A robot's radio antenna has no room on the hull's own roof. It has to stand beside the arm's left pivot block, and this part holds it there. Sizes are from the midpoint between the block's two screws.

- The block's top is flat, 57 mm across by 50 along, and ends 28.5 mm outboard. Its two M6 screws are 14 mm ahead and 14 behind. They pass through the block's 30 mm and the roof's 4 mm into nuts 4 mm high.
- The antenna stands 42.7 mm outboard and 30 ahead. Its mount is a 16 mm threaded bush with a 22 mm nut below.
- The antenna weighs about 0.6 kg. A dragging cable may pull it with 20 N at a height of 560 mm.
- The bush must be earthed to the hull through this part.
- Rain and knocks are usual. 25 are needed a year.

The block's own screws can hold a flat plate under their heads, so no new holes are needed in the hull. With the plate they pass through 38 mm before the nuts, so they must be M6 × 45: screws of 40 mm, which suit a block alone, would reach only 2 mm into the nuts. I cut it by laser from 4 mm S355 steel, with no folds.

The cable's pull makes 20 N × 0.56 m = 11 Nm. Where the plate leaves the block it is about 70 mm wide, which gives 59 MPa. To get that width, the outline runs round four circles: one of 11 mm radius at each screw, one of 20 mm round the antenna, and one more of 11 mm at the rear outer corner. All corners are round, as people reach past them.

A pull toward the arm lifts the plate off the block and bends it most across the two screw holes. There 39 mm of steel is left, which gives up to 106 MPa, under a third of the 355 MPa at which S355 yields.

The screws have 6.6 mm holes and the bush one of 16.3 mm. At 42.7 mm outboard the nut's corners still clear the block by 1.5 mm.

The plate is painted against rust, but all three holes are masked. Bare steel under the nut and the screw heads makes the earth connection. Once all is tight, their edges and that of the mount's flange on top are painted over, or rain would rust the contacts.

CAD program (build123d, mm):

```python
"""Antenna plate. The midpoint between the block's two screws is at x = -149.3, y = 30; outboard is -x, ahead is +y, and the plate lies on the block at z = 0."""

import math
from build123d import *

CLEAR = {3: 3.4, 4: 4.5, 5: 5.5, 6: 6.6, 8: 9}
WALL = 4
ANTENNA_AT = (-192, 60)
ANTENNA_BUSH = (16, 17.5)
SHOULDER = (30, 455)
BLOCK_X = 149.3
BLOCK_BOLT = 14


def heading(a, b):
    return math.degrees(math.atan2(b[1] - a[1], b[0] - a[0]))


def discs(centres, diameter, plane=Plane.XY):
    with BuildSketch(plane) as sketch:
        with Locations(*centres):
            Circle(diameter / 2)
    return sketch.sketch


def lobed(circles, plane=Plane.XY):
    """What a band encloses that runs anticlockwise round circles (u, v, r); it runs outside one of negative r."""
    spans = []
    for a, b in zip(circles, [*circles[1:], circles[0]]):
        out = math.radians(heading(a, b)) - math.acos((a[2] - b[2]) / math.dist(a[:2], b[:2]))
        spans.append([Vector(c[0] + c[2] * math.cos(out), c[1] + c[2] * math.sin(out)) for c in (a, b)])
    with BuildSketch(plane) as sketch:
        with BuildLine():
            for (start, end), (onward, _) in zip(spans, [*spans[1:], spans[0]]):
                Line(start, end)
                if (onward - end).length > 1e-6:
                    TangentArc(end, onward, tangent=end - start)
        make_face()
    return sketch.sketch


def holes(centres, diameter, plane=Plane.XY, reach=1500):
    """Plain holes, as far as reach to both sides of the plane."""
    extrude(discs(centres, diameter, plane), reach, both=True, mode=Mode.SUBTRACT)


BLOCK_SCREWS = [(s * BLOCK_X, SHOULDER[0] + y) for s in (-1, 1) for y in (-BLOCK_BOLT, BLOCK_BOLT)]

with BuildPart() as plate:
    extrude(lobed([(*BLOCK_SCREWS[0], 11), (*BLOCK_SCREWS[1], 11), (*ANTENNA_AT, 20), (-182, 16, 11)]), WALL)
    holes(BLOCK_SCREWS[:2], CLEAR[6])
    holes([ANTENNA_AT], ANTENNA_BUSH[0] + 0.3)  # bare round all three holes: mount and screws earth the lead's screen to the hull

result = plate.part
```
